A rack-carrying robot lifts its load on three upright screws tied together by a chain. On the two rear screws, something must hold the sprocket at the chain's height and pass the screw's thrust down into its bearing.

- The screw's journal is 20 mm in diameter.
- Taking the bearing's upper face as zero, the sprocket's underside lies at +27 mm.
- The bearing's turning inner ring is 29 mm across at that face. Its fixed outer part begins right outside this and must not be touched.
- Thrust reaches 7 kN when the lift stalls against its end stop.
- The part turns with the screw at 90 rpm, among chain grease and dust.
- 1,200 are needed a year.

All the thrust passes through this part, and only the inner ring may carry it. That makes it a plain tube, 27 mm long, turned from C45 bar.

The outside is 28 mm, which stays within the 29 mm ring. The bore is 20.1 mm, so it slides over the journal without force. All edges are broken by 0.5 mm, which leaves a bearing face from 21.1 to 27 mm, or 223 mm². At 7 kN that is 31 MPa, far below the yield of C45, so the steel needs no hardening.

It has no keyway, because the sprocket has its own key and the spacer is only clamped. Both ends are alike, so it can't be fitted upside down. Blackening is enough protection beside a greased chain.

CAD program (build123d, mm):

```python
"""Sprocket spacer."""

from build123d import *

PAD_Z = 64
JOURNAL_D = 20
SPROCKET_Z = 91


def turned(section):
    """A solid of revolution about z through (diameter, z)."""
    with BuildPart() as part:
        with BuildSketch(Plane.XZ):
            with BuildLine():
                Polyline([(d / 2, z) for d, z in section], close=True)
            make_face()
        revolve(axis=Axis.Z)
    return part.part


def lathe_piece(outside, inside=None):
    return turned(outside + (inside[::-1] if inside else [(0, outside[-1][1]), (0, outside[0][1])]))


def tube(d, length, edge=0.5, z=0):
    """One wall of a turned ring, with both edges broken; a negative edge is a bore's."""
    return [(d - 2 * edge, z), (d, z + abs(edge)), (d, z + length - abs(edge)), (d - 2 * edge, z + length)]


HUB_D = 28  # bears on the inner ring of a 3204
SPACER = (tube(HUB_D, SPROCKET_Z - PAD_Z), tube(JOURNAL_D + 0.1, SPROCKET_Z - PAD_Z, -0.5))

result = lathe_piece(*SPACER)
```
